- Link between a fixed hinge and a fuse tube: it carries the tube, passes 100 A, and lets the tube drop.
- Datum: the main pivot. Hinge cheeks are 40 mm apart and 3 mm thick, with 14.3 mm seats and 10.8 mm throats. The toggle may leave only when fully open, 135 degrees from closed. With the hinge's base level, the knee stands 57 degrees above it when closed, and the throats open 35 degrees above it, the same way.
- Knee pin 40 mm from the pivot; a lever's pin 23 mm along and 3 mm across. Both are 7 mm rivets with 6 mm tenons. The parts between are 25.4 mm wide. The toggle also stops the tube's lug after a 45 degree fold and the lever (the flipper) after a 55 degree throw, and makes room for springs of 15.8 mm outside diameter round the knee.
- Two contact fingers press up with 38 N each, 12.5 mm below the pivot when closed. Unloaded they rise 1.7 mm, and must then be clear of the open toggle.
- A 5.2 mm copper strand is clamped near the pivot by an M6 screw and 18 mm washer.
- Two fixed tabs, 3 mm thick and sloped 40 degrees, stop the fall edgewise, 28 mm behind the pivot and 19 mm below it.
- Lifted by a 16 mm hook prong.
- Outdoors; 50,000 a year.

Pivot, cams, ears, strand clamp and lifting eye all meet in a small space, and current runs through most of them. One brass investment casting does it, with only the holes, the strand's cup and its thread machined.

The trunnions are 14 mm across with flats 9 mm apart. They pass a 10.8 mm throat only within about 10 degrees of the flats' line, which I set at the open position.

The cams have a 9 mm radius drawn out by 6.5 mm. Closed, they reach 12.5 mm down to the fingers; open, only 9 mm, and the risen fingers are clear by more than 1 mm.

Two 3.5 mm ears stand 26 mm apart for the knee and lever. Their holes step from 7.1 to 6.1 mm, so the rivets' shoulders stop at the far ear and setting them does not pinch the moving parts. The ears' shoulders land on the tabs. A cup 18.5 mm wide keeps the strand under its washer, and the eye is 20 mm clear.

The part in OpenSCAD (millimetres):

```openscad
// Toggle. The origin is on the main pivot, with x toward the knee pin and y along the pivot.
// Closed, x stands 57 degrees above the hinge's base.

$fn = 96;
eps = 0.01;

HINGE_T = 3;
HINGE_GAP = 40;
TRUNNION_D = 14;
TRUNNION_FLATS = 9;
TRUNNION_L = 62;
THROAT_ANGLE = 35;
STOP_AT = [-28, -19];
STOP_SLOPE = 40;
TUBE_TILT = 3;
LUG_LEAN = 15;
TOGGLE_L = 40;
TOGGLE_ANGLE = 57;
TOGGLE_W = 33;
EAR_GAP = 26;
FLIPPER_PIN = [23, 3];
PIN_HOLE = 7.1;
TENON_HOLE = 6.1;
// travel of toggle, knee and flipper
SWING = 135;
FOLD = 45;
THROW = 55;
CAM_R = 9;
CAM_LIFT = 6.5;
// round the tail's screw
CUP_D = 18.5;
CUP_DEPTH = 3.5;
CUP_BOSS = 22;
CUP_GATE = 11;
TAIL_TAP = 15;
TAIL_DRILL = 19;
// lifting eye for a hook stick
EYE_AT = [19, -21];
EYE_D = 20;
EYE_BAR = 3;
EYE_W = 6;
FLIPPER_BACK = 6.5;
FLIPPER_ANGLE = 23.2;
KNEE_WIRE_D = 1.8;
KNEE_COIL_R = 7;
FLIPPER_HEEL = 10;
FLOOR = -KNEE_COIL_R - KNEE_WIRE_D / 2;  // of the toggle's channel

function polar(start, length, angle) = start + length * [cos(angle), sin(angle)];

function turned(p, angle) =
    [p[0] * cos(angle) - p[1] * sin(angle), p[0] * sin(angle) + p[1] * cos(angle)];

function xy(p) = [p[0], p[1]];

function unit(v) = v / norm(v);

// Points of a corner of radius r, between the directions come and go.
function corner_arc(corner, r, come, go) =
    let (turn = atan2(cross(come, go), come * go),
         heading = atan2(come[1], come[0]),
         side = sign(turn) * r,
         centre = corner - come * r * tan(abs(turn) / 2) + side * [-sin(heading), cos(heading)],
         steps = max(1, ceil(abs(turn) * $fn / 360)))
    [for (i = [0 : steps])
        let (a = heading + turn * i / steps)
        centre + side * [sin(a), -cos(a)]];

// A closed outline through corners [x, y] or [x, y, radius].
module outline(points) {
    n = len(points);
    polygon([
        for (i = [0 : n - 1])
            let (p = points[i],
                 corner = xy(p),
                 come = unit(corner - xy(points[(i + n - 1) % n])),
                 go = unit(xy(points[(i + 1) % n]) - corner))
            each (len(p) > 2 ? corner_arc(corner, p[2], come, go) : [corner])
    ]);
}

// Extrudes a profile in x and z to a width across the toggle.
module across(width) {
    rotate([90, 0, 0])
        linear_extrude(height = width, center = true)
            children();
}

module toggle_casting() {
    hub = HINGE_GAP / 2 - 0.5;
    edge = [TOGGLE_L + 0.5, FLOOR];
    folded_lug = 90 - LUG_LEAN - TOGGLE_ANGLE + TUBE_TILT - FOLD;
    step = FLIPPER_PIN[1] + turned([-FLIPPER_HEEL, FLIPPER_BACK], FLIPPER_ANGLE + THROW)[1];
    peak = turned(polar(STOP_AT, -1, 90 - STOP_SLOPE), -TOGGLE_ANGLE - SWING);
    notch = turned(polar(STOP_AT, HINGE_T + 1.5, 90 - STOP_SLOPE), -TOGGLE_ANGLE - SWING);

    difference() {
        union() {
            // the ears' shoulders land on the hinge's stops, which press the trunnions into their hooks
            across(TOGGLE_W)
                outline([[0, FLOOR - 3], [TOGGLE_L + 8, FLOOR - 3, 9], [TOGGLE_L + 8, 6, 7],
                         [peak[0], peak[1], 1.5], [notch[0], notch[1], 1.5],
                         [CUP_GATE, CAM_R], [0, CAM_R]]);
            // thick web under the lug's heel
            across(EAR_GAP)
                outline([[16, FLOOR], [28, FLOOR - 6, 10], [TOGGLE_L + 5, FLOOR - 6, 1],
                         [TOGGLE_L + 5, FLOOR]]);
            across(EYE_W)
                translate(EYE_AT) {
                    circle(r = EYE_D / 2 + EYE_BAR);
                    translate([-EYE_D / 2 - EYE_BAR, 0])
                        square([EYE_D + 2 * EYE_BAR, FLOOR - EYE_AT[1]]);
                }
        }
        across(TOGGLE_W + 2 * eps)
            translate(EYE_AT)
                circle(d = EYE_D);
        // channel; its step stops the flipper, its bevel the folded lug
        across(EAR_GAP)
            outline([[10, 15], [10, step], [16, step], [16, FLOOR], edge,
                     polar(edge, 25, folded_lug), [60, 15]]);
    }
    // cams
    across(2 * hub)
        hull() {
            circle(r = CAM_R);
            translate([0, -CAM_LIFT])
                circle(r = CAM_R);
        }
    // boss for the tail's cup, with a gate toward the flipper
    linear_extrude(height = CAM_R + CUP_DEPTH)
        difference() {
            circle(d = CUP_BOSS);
            translate([CAM_R - 2, -CUP_GATE / 2])
                square(CUP_GATE);
        }
    // the flats pass the hooks' throats only with the tube hanging open
    across(TRUNNION_L)
        intersection() {
            circle(d = TRUNNION_D);
            rotate(THROAT_ANGLE - SWING - TOGGLE_ANGLE)
                square([2 * TRUNNION_D, TRUNNION_FLATS], center = true);
        }
}

difference() {
    toggle_casting();
    for (at = [[TOGGLE_L, 0], FLIPPER_PIN])
        translate([at[0], 0, at[1]])
            rotate([90, 0, 0]) {
                cylinder(d = TENON_HOLE, h = TOGGLE_W + 2 * eps, center = true);
                cylinder(d = PIN_HOLE, h = TOGGLE_W / 2 + eps);
            }
    translate([0, 0, CAM_R]) {
        cylinder(d = CUP_D, h = CUP_DEPTH + eps);
        translate([0, 0, -TAIL_TAP])
            cylinder(d = 6, h = TAIL_TAP + eps);
        translate([0, 0, -TAIL_DRILL])
            cylinder(d = 5, h = TAIL_DRILL);
    }
}
```
